Each front axle of our tracked robot slides along the hull's side to tension its track, pushed by a long M8 screw. Please design the abutment in which that screw is turned and locked.

Datum: the outer face of the hull wall, midway between two 6.6 mm holes that lie 26 mm apart on a vertical line. The wall is 4 mm thick and its inside can be reached during assembly. The screw runs horizontally, parallel to the wall, 16 mm out from the datum.

With the robot reversing hard, the screw pushes back with up to 1.1 kN. A wheel's rim may pass 26 mm from the wall. The place is open to mud and water. We need 200 a year.

The push acts 16 mm from the wall, so the block has to resist tilting as well as sliding. I saw it from 6061-T6 flat bar, 20 mm along the screw, 40 mm high and 24 mm deep, and tap it in a jig; no face needs milling.

Two M6 threads, 16 mm deep, take screws from inside the hull. The tilting moment is 1,100 N × 16 mm = 17.6 N m. Over the 10 mm from the screws to the block's edge that gives 1,760 N, or 880 N a screw, which is light for M6.

The M8 thread runs through the full 20 mm, two and a half diameters, so it can be in aluminium. Outside it 4 mm of metal remain, and the block ends 2 mm short of the passing rim. It is anodised against the wet.

The part in FreeCAD (millimetres):

```python
"""Tension block. Its screw's head and lock nut lie in the open between two wheels."""

import FreeCAD as App
import Part
from FreeCAD import Vector

TENSION_RISE = 16
TENSION_SCREWS = (-13, 13)

block = Part.makeBox(20, 40, 24, Vector(-10, -20, 0))
holes = [Part.makeCylinder(6 / 2, 16, Vector(0, y, 0)) for y in TENSION_SCREWS]
holes.append(Part.makeCylinder(8 / 2, 20, Vector(-10, 0, TENSION_RISE), Vector(1, 0, 0)))

result = block.cut(holes)
Part.show(result)
```
